Two pinions on a lift carriage run in an upright rack, and a finger could get in between the rack's face and the carriage's back plate. Close that slot.

Datum: the upper pinion's axis, x toward the side away from the rack, and the back plate's surface. The second axis is 263.9 mm lower. Both pinions are 132 mm across their tips and end 4.9 mm from the back plate. The rack's tooth tips are at x = -54 mm, its back at x = -111; its face passes 10.8 mm from the back plate and moves along it. At the foot of the carriage's travel the rack's lower end is 28.5 mm below the second axis. The back plate has a 140 mm hole round the upper axis and a 200 mm hole round the lower one; a brake's spigot fills the lower hole to 1 mm short of the plate's surface. On the rack's side four M12 threads go through the plate: at x = -76 mm, 76 mm above and below the datum, and at x = -94 mm, 170 and 358 mm below it. A sheet guard, open toward the rack, already surrounds the pinions. It ends at x = -51 mm, and its outer faces are 71.3 mm above and 376.2 mm below the datum.

No load but a leaning hand. One per vehicle, six a year.

The slot is 10.8 mm deep. A 6.35 mm plate on the carriage's back leaves 4.5 mm to the moving rack, enough for running and too little for a finger. That holds only where there is rack: at the foot of the travel it ends 84 mm above the guard's lower end, and fingers can reach the lower pinion under it. The strip can't close that opening, because the rack passes through it as the carriage rises. The rack's designer is therefore asked to carry the rack on downward by five teeth, 94 mm, with one more screw. At the foot of the travel it then ends 10 mm below the guard; four teeth would still leave it 8 mm short. The strip is as tall as the guard and suits the longer rack as it is. The carriage mustn't run until that rack is fitted.

The strip starts at the sheet guard's ends, at x = -51, and reaches 34 mm farther, behind the rack. Along the guard's ends it is as tall as the guard, 447 mm, and its far corners are cut back at a slant.

The pinions end 4.9 mm from the back plate, so they dip into the plate's thickness. Two arcs of 69 mm radius round their axes clear the 66 mm tips by 3 mm. At its narrowest the strip is still 16 mm wide.

It carries nothing, so a laser-cut S355 piece, welded to the back plate and painted with it, does the job. The weld runs along the far edge and the slants. It keeps 10 mm off the M12 threads, the nearest of which is 2.7 mm from the strip's edge, and stops at the 200 mm hole, where a bead would foul the brake's spigot. It has no holes and no bends.

CAD program (CadQuery, mm):

```python
"""Pinion shield. Fills the slot between the rack and the carriage's back."""

import math
import cadquery as cq

T2 = 2.28
T6 = 6.35
MODULE = 6
RACK_PITCH = MODULE * math.pi
NIP_R = 69  # the arcs and the sheet guard's inside, 3 clear of the pinions
NIP_END = -51
NIP_LAP = 34
SAFETY_DROP = 14 * RACK_PITCH  # from the upper pinion's axis down to the lower one's
SAFETY_D = 200  # the brake's spigot, on the lower axis
NIP_LOW = SAFETY_DROP + SAFETY_D / 2 + 10

outline = [
    (NIP_END, -NIP_LOW - T2),
    (NIP_END, NIP_R + T2),
    (NIP_END - NIP_LAP, NIP_R - 20),
    (NIP_END - NIP_LAP, 20 - NIP_LOW),
]
holes = cq.Workplane("XY").pushPoints([(0, 0), (0, -SAFETY_DROP)]).circle(NIP_R).extrude(T6)

result = cq.Workplane("XY").polyline(outline).close().extrude(T6).cut(holes)
```
